This cap closes the front of an electric actuator's barrel and guides its 34 mm rod. Measure from the barrel's end face, forwards, on the rod's axis, seen from the front.
- Barrel: 75 x 50 mm, recess 44 mm across and 5.5 deep, four M6 threads, 20 deep, on 50 x 25 mm, and a 4.1 mm dowel hole 32.5 mm to the right.
- The cap must be able to settle on the rod before it is tightened.
- A pressed bush, 39.07 mm outside, lies from 3 mm behind the datum to 25 ahead.
- A wiper, 42 mm across and 5 wide, lies from 28.5 to 33.5 mm; its lip needs a 38 mm opening.
- An M6 grease nipple with a 7 mm hexagon, 3 mm high, feeds the bush from the left at 11 mm and may not stand out.
- A customer's flange bolts on the front with four M5 on 66 x 42 mm.
- The piston can strike the cap forwards with 5,340 N.
- Length ahead of the barrel: 40 mm at most. 250 a year.

Two hundred and fifty caps don't pay for a casting pattern, so it is milled from 6061-T6. Spigot and bush seat are cut in one set-up, which keeps them true to each other. The wiper groove follows from the front.

The block is 35 mm long and matches the barrel's outline. Its 43.8 mm spigot has 0.2 mm of play in the recess, and the dowel 0.1, so the cap can still shift a little to find the rod. The 39 mm seat ends on a 35 mm land that stops the bush. A 1.5 mm lip holds the wiper in.

Screw heads sink 6.4 mm into the front, leaving 28.6 mm under them, so M6 x 45 screws reach 16.4 mm into the barrel. At 5,340 N each carries 1,335 N. Only about 1.45 mm remains between these seats and the wiper groove, but the heads bear within 0.1 mm of the groove's rear wall, so the solid metal behind it carries them. The nipple sits in a 13 mm counterbore, 3.5 deep, below the surface.

CAD program (build123d, mm):

```python
"""Front cap."""

import math
from build123d import *

PITCH = {3: 0.5, 4: 0.7, 5: 0.8, 6: 1, 12: 1.75}  # metric coarse
TAP_DRILL = {3: 2.5, 4: 3.3, 5: 4.2, 6: 5, 12: 10.2}
CLEARANCE = {3: 3.4, 4: 4.5, 5: 5.5, 6: 6.6}
EDGE, FINE_EDGE = 0.5, 0.3  # lead-ins and broken edges
OPEN_MOUTH = 0.7
PILOT_PLAY = 0.2
DOWEL_D = 4
DOWEL_X = 32.5
DOWEL_PRESS_D = 3.98
DOWEL_DEPTH = 8
NIPPLE_THREAD = 6
NIPPLE_CBORE_D, NIPPLE_CBORE_DEPTH, NIPPLE_THREAD_L = 13, 3.5, 9
BODY_W, BODY_H, BODY_CHAMFER = 75, 50, 0.8
BARREL_L = 234
TIE_X, TIE_Y, TIE_D, TIE_CBORE_D = 50, 25, 6, 11  # the four screws into the barrel
TIE_CBORE_DEPTH = 6.4
SPIGOT_D = 44
CAP_SPIGOT_L = 3
CAP_L = 35
FLANGE_X, FLANGE_Y, FLANGE_THREAD, FLANGE_THREAD_L = 66, 42, 5, 10  # for a front flange
BUSH_D = 39
BUSH_L = 28
CAP_LAND_D = 35
WIPER_OPENING = 38
WIPER_D = 42
WIPER_W = 5
WIPER_WALL = 1.5
BLOCK_L = 26
CAP_AT = BLOCK_L + BARREL_L
BUSH_AT = CAP_AT - CAP_SPIGOT_L
NIPPLE_AT = BUSH_AT + BUSH_L / 2
WIPER_AT = CAP_AT + CAP_L - WIPER_WALL - WIPER_W
DOWN = (Align.CENTER, Align.CENTER, Align.MAX)


def corners(width, height, y=0):
    """The four corners of a hole pattern."""
    return [(sx * width / 2, y + sy * height / 2) for sx, sy in ((1, 1), (-1, 1), (-1, -1), (1, -1))]


TIES = corners(TIE_X, TIE_Y)
FLANGE_HOLES = corners(FLANGE_X, FLANGE_Y)


def front(z):
    """A plane that looks toward the rod's tip."""
    return Plane.XY.offset(z)


def rear(z):
    """A plane that looks backwards, with the piece's own x."""
    return Plane((0, 0, z), x_dir=(1, 0, 0), z_dir=(0, 0, -1))


def beside(x, z, y=0):
    """A plane that looks sideways, away from the axis; its x runs along the actuator."""
    return Plane((x, y, z), x_dir=(0, 0, 1), z_dir=(math.copysign(1, x), 0, 0))


def half_section(*outline):
    """The half section of a round piece, from (diameter, z) corners."""
    with BuildSketch(Plane.XZ) as sketch:
        with BuildLine():
            Polyline([(d / 2, z) for d, z in outline], close=True)
        make_face()
    return sketch.sketch


def drilled_depth(thread, depth):
    """A blind thread is drilled three pitches deeper."""
    return depth + 3 * PITCH[thread]


def body_outline():
    """The cap's outline."""
    with BuildSketch() as sketch:
        Rectangle(BODY_W, BODY_H)
        chamfer(sketch.vertices(), BODY_CHAMFER)
    return sketch.sketch


with BuildPart() as cap:
    extrude(body_outline(), CAP_L)
    chamfer(cap.edges().group_by(Axis.Z)[-1], FINE_EDGE)
    Cylinder((SPIGOT_D - PILOT_PLAY) / 2, CAP_SPIGOT_L, align=DOWN)
    chamfer(cap.edges().sort_by(Axis.Z)[0], EDGE)
    bush_end, groove = BUSH_L - CAP_SPIGOT_L, WIPER_AT - CAP_AT
    revolve(half_section((0, -CAP_SPIGOT_L), (BUSH_D + 2 * EDGE, -CAP_SPIGOT_L), (BUSH_D, EDGE - CAP_SPIGOT_L), (BUSH_D, bush_end),
                         (CAP_LAND_D, bush_end), (CAP_LAND_D, groove), (WIPER_D, groove), (WIPER_D, groove + WIPER_W),
                         (WIPER_OPENING, groove + WIPER_W), (WIPER_OPENING, CAP_L - FINE_EDGE), (WIPER_OPENING + 2 * FINE_EDGE, CAP_L), (0, CAP_L)),
            Axis.Z, mode=Mode.SUBTRACT)
    with Locations(front(CAP_L)):
        with Locations(TIES):
            Hole(CLEARANCE[TIE_D] / 2, CAP_L)
            CounterSinkHole(TIE_CBORE_D / 2, TIE_CBORE_D / 2 + FINE_EDGE, TIE_CBORE_DEPTH, 90)
        with Locations(FLANGE_HOLES):
            Hole(TAP_DRILL[FLANGE_THREAD] / 2, drilled_depth(FLANGE_THREAD, FLANGE_THREAD_L))
            CounterSinkHole(FLANGE_THREAD / 2, FLANGE_THREAD / 2 + OPEN_MOUTH, FLANGE_THREAD_L, 90)
    with Locations(rear(0)), Locations((DOWEL_X, 0)):
        CounterSinkHole(DOWEL_PRESS_D / 2, DOWEL_D / 2 + FINE_EDGE, DOWEL_DEPTH, 90)
    with Locations(beside(-BODY_W / 2, NIPPLE_AT - CAP_AT)):
        Hole(TAP_DRILL[NIPPLE_THREAD] / 2, BODY_W / 2)
        CounterBoreHole(NIPPLE_THREAD / 2, NIPPLE_CBORE_D / 2, NIPPLE_CBORE_DEPTH, NIPPLE_CBORE_DEPTH + NIPPLE_THREAD_L)

result = cap.part
```
